A lawn robot of 9 kg drives on two wheels over wet grass and up slopes of 35 %. This is the part that touches the ground.

- Datum: the wheel core's inner face, z 0, and its axis.
- The core is glass-filled PP. Its rim has a radius of 88 mm at z 0 and 87.7 at z 30, where it ends. Twelve ribs, 3 mm wide and 26 long, stand on it up to radius 90.
- The axle runs 103 mm above the ground. The wheel arch leaves room to radius 106.
- A trim disc of radius 84 snaps in from outside. Its barb has a radius of 84.9 and its catching face lies at z 31.9. The tyre has to hold it.
- Load up to 45 N; torque up to 4.5 Nm; 0.35 m/s.
- Sun, rain, soil and fertiliser.
- 60,000 a year.

Grip on wet grass comes from edges that dig in, so the tread carries 24 lugs, 9 mm high on a base of radius 94. They taper from about 6 mm at the root to under 3 at the tip, which lets soil fall out.

The tyre is TPE, injected over the core. That needs no glue and no stretching on. The core's twelve ribs leave matching grooves in it. At 4.5 Nm each rib pushes with 4,500 / (12 × 89) = 4 N, so the tyre cannot creep round even if the bond fails.

The outer edge does a second job. Beyond the core's rim the rubber turns inward to a lip, 3 mm thick with a bore of radius 84.3. The trim disc's barb is 0.6 mm larger, slips past the soft lip and sits in the groove behind it. The width is 35 mm.

The model, in FreeCAD:

```python
"""Tyre."""

import math
import FreeCAD as App
import Part
from FreeCAD import Vector

RIB_DRAFT = 0.6
WHEEL_R, TREAD_R, RIM_R, COVER_R = 103, 94, 88, 84
WHEEL_W = 35
LUGS, LUG_ROOT, LUG_TIP = 24, 5.5, 2.2
RIM_TOP = WHEEL_W - 5  # where the core's rim ends
Z = Vector(0, 0, 1)


def lean(height, angle=RIB_DRAFT):
    return abs(height) * math.tan(math.radians(angle))


def polar(r, angle):
    return Vector(r * math.cos(math.radians(angle)), r * math.sin(math.radians(angle)), 0)


def outline(points):
    """A closed wire through the points."""
    return Part.makePolygon(points + points[:1])


def inset(points, distance):
    """The corners of a convex, counterclockwise outline with its sides moved inwards."""
    corners = []
    for i, p in enumerate(points):
        u = (p - points[i - 1]).normalize()
        v = (points[(i + 1) % len(points)] - p).normalize()
        corners.append(p + (v - u) * (distance / u.cross(v).z))
    return corners


def bar(a, b, width):
    """The corners of a strip from a to b."""
    n = (b - a).normalize().cross(Vector(0, 0, width / 2))
    return [a + n, b + n, b - n, a - n]


def drafted(points, height, angle=RIB_DRAFT):
    """The outline, lying at z = 0, drawn up to the height; it narrows on the way."""
    top = [p + Z * height for p in inset(points, lean(height, angle))]
    return Part.makeLoft([outline(points), outline(top)], True, True)


def turned(profile):
    """The outline (r, z) turned about z."""
    face = Part.Face(outline([Vector(r, 0, z) for r, z in profile]))
    return face.revolve(Vector(0, 0, 0), Z, 360)


def tread_keys():
    """Ribs on the rim that key the tread."""
    height = RIM_TOP - 4
    width = 3 + 2 * lean(height)  # 3 thick at the tip
    return [drafted(bar(polar(RIM_R - 1.5, 720 * k / LUGS), polar(RIM_R + 2, 720 * k / LUGS), width), height)
            for k in range(LUGS // 2)]


lip = WHEEL_W - 3
tyre = turned([
    (RIM_R, 0),
    (TREAD_R, 0),
    (TREAD_R - lean(WHEEL_W), WHEEL_W),
    (COVER_R + 0.3, WHEEL_W),
    (COVER_R + 0.3, lip),
    (COVER_R + 1.2, lip),
    (COVER_R + 1.2, RIM_TOP),
    (RIM_R - lean(RIM_TOP), RIM_TOP),
])
lug = drafted([
    Vector(TREAD_R - 2, -LUG_ROOT / 2 - 0.5, 0),
    Vector(WHEEL_R, -LUG_TIP / 2 - 0.3, 0),
    Vector(WHEEL_R, LUG_TIP / 2 + 0.3, 0),
    Vector(TREAD_R - 2, LUG_ROOT / 2 + 0.5, 0),
], WHEEL_W)
tyre = tyre.multiFuse([lug.rotated(Vector(0, 0, 0), Z, 360 * k / LUGS) for k in range(LUGS)])
tyre = tyre.removeSplitter().cut(tread_keys())

result = tyre.removeSplitter()
Part.show(result)
```
